Job: hold one end of a fixed handrail across the front of a walking trainer's bay, and the upper edges of two thin side covers. 300 a year, in pairs.

Coordinates are x forward and z up from the floor under the drive axle; y is measured outward from the centreline. A 50 mm square steel beam runs across the trainer, centred at x 475, z 695. The handrail's axis is at x 430, z 790. Its end is a 32 mm collar, tapped M8, that bears at y 240. The covers lie against the same plane, y 240, and take M4 screws at (335, 680), (395, 705), (527, 670) and (527, 722).

Moving links pass at y 279.5, and a finger needs 25 mm there. Allow for a patient who pulls on the rail with 500 N, half at each end.

Every interface lies in the plane y 240, so the bracket can be one flat plate. It is laser-cut from 5 mm S355. That leaves 34.5 mm to the links, and about 30 mm past the rail screw's head.

An open notch lets the plate drop astride the beam until it rests on top, at z 720. It is 51 mm wide, because a 50 mm structural tube may measure 50.5 mm: a notch of 50.2 mm would be up to 0.3 mm too tight. The beam's top sets the height, and the angle in the plate's own plane. Nothing on the beam sets the rest, so the welding jig must hold the plate in x by its rail hole, with its inner face at y 240 and square to the beam. The plate is welded there. The four cover screws go into M4 threads in the plate itself; 5 mm gives seven turns, so no nuts are needed behind it. The rail's screw passes a 9 mm hole from outside.

A pull of 250 N at 70 mm above the beam is 17.5 N m in the plane of a plate well over 100 mm wide, so strength does not decide the outline. It rises to a rounded head around the collar, and a tapering tail runs back to x 235.

The part in OpenSCAD (millimetres):

```openscad
// Crossbar bracket.
//
// Sits astride the head beam. It carries the crossbar, and the upper edges of the covers.
//
// Drawn flat: x is the trainer's x, y is its z, and z = 0 is the middle of the plate,
// which stands at the trainer's y 242.5.

$fn = 192;
eps = 0.01;

CLEARANCE_8 = 9;  // ISO 273 medium
INNER_SCREWS = [[335, 680], [395, 705]];
NOSE_SCREWS = [[527, 670], [527, 722]];
SCREW = 4;  // thread
PLATE = 5;
BEAM = 50;
BEAM_X = 475;
BEAM_Z = 695;
CROSSBAR_AT = [430, 790];
HOLDER_OUTLINE = [
    [540, 655], [540, 738], [475, 755], [450, 815], [412, 812],
    [361, 775], [305, 733], [235, 716], [235, 688], [400, 655]
];  // the crossbar's brackets
HOLDER_RADII = [8, 12, 20, 18, 30, 60, 100, 10, 10, 60];
HOLDER_PLAY = 0.5;  // play at each side of the beam, which may measure 50.5

// The arc that rounds corner p, on the way from a to b.
function rounded(a, p, b, r) =
    let (
        u = (p - a) / norm(p - a),
        v = (b - p) / norm(b - p),
        turn = atan2(u.x * v.y - u.y * v.x, u * v),
        side = sign(turn),
        heading = atan2(u.y, u.x),
        start = p - u * r * tan(abs(turn) / 2),
        centre = start + side * r * [-u.y, u.x],
        steps = ceil($fn * abs(turn) / 360)
    )
    [for (i = [0 : steps])
        let (angle = heading + turn * i / steps)
        centre + side * r * [sin(angle), -cos(angle)]];

// A face through the corners, each rounded by its radius.
module outline(corners, radii) {
    n = len(corners);
    polygon([
        for (i = [0 : n - 1])
            each rounded(corners[(i + n - 1) % n], corners[i], corners[(i + 1) % n], radii[i])
    ]);
}

module through(points, d, thickness) {
    for (p = points)
        translate([p.x, p.y, -thickness / 2 - eps])
            cylinder(d = d, h = thickness + 2 * eps);
}

module crossbar_bracket() {
    difference() {
        translate([0, 0, -PLATE / 2])
            linear_extrude(height = PLATE)
                difference() {
                    outline(HOLDER_OUTLINE, HOLDER_RADII);
                    translate([BEAM_X - BEAM / 2 - HOLDER_PLAY, BEAM_Z + BEAM / 2 - 2 * BEAM])
                        square([BEAM + 2 * HOLDER_PLAY, 2 * BEAM]);
                }
        through(concat(INNER_SCREWS, NOSE_SCREWS), SCREW, PLATE);
        through([CROSSBAR_AT], CLEARANCE_8, PLATE);
    }
}

crossbar_bracket();
```
